The rear wheels of a walk-behind lifter sit in a steered fork. This part joins the fork's two legs to its upright stem.

Datum: the steering axis and the part's underside.
- Stem: 40 mm diameter, on the axis, passing through.
- Legs: plates 10 mm thick and 112 mm wide fore and aft, inner faces 178 mm either side of the axis, reaching up to the underside.
- Room: tyres 12 mm below the underside; a fixed stop lug begins 18 mm above it.
- Stop lug: 10 mm thick, 85 mm ahead of the axis. The fork must come to rest on it at 90° either way.
- Load: 10.6 kN upward, shared by the legs.
- Wet floors and grit; 100 a year.

Each leg pushes up with 5.3 kN, 183 mm from the axis, so the middle sees 970 Nm. I take a flat plate 124 mm wide and 15 mm thick. Even if the stem took no part, the section beside its 40.3 mm hole would see 309 MPa, below the 355 MPa of S355. At 10 mm it would be 695 MPa. The 15 mm also stays under the stop lug.

The plate is 376 mm long, flush with the legs' outer faces, and 6 mm wider than the legs on each edge, which leaves a ledge for the welds.

Two M10 threads take screws whose heads meet the lug. They are 85 mm to each side and 13 mm behind the axis: half the lug's thickness plus the radius of a 16 mm head. The outline is cut by laser and the threads are made in a jig.

CAD program (CadQuery, mm):

```python
"""Fork bridge."""

import cadquery as cq

CUT_PLAY = 0.3
STEM_D = 40
FORK_Y = 178
FORK_T = 10
FORK_BRIDGE_T = 15
FORK_W = 124
STEER_STOP_R, STEER_STOP_T = 85, 10
STEER_STOP_SCREWS = [(STEER_STOP_T / 2 + 8, y) for y in (-STEER_STOP_R, STEER_STOP_R)]

result = (
    cq.Workplane("XY")
    .box(FORK_W, 2 * (FORK_Y + FORK_T), FORK_BRIDGE_T, centered=(True, True, False))
    .edges("|Z")
    .fillet(6)
    .faces(">Z")
    .workplane(origin=(0, 0, FORK_BRIDGE_T))
    .hole(STEM_D + CUT_PLAY)
    .faces(">Z")
    .workplane(origin=(0, 0, FORK_BRIDGE_T))
    .pushPoints(STEER_STOP_SCREWS)
    .hole(10)
)
```
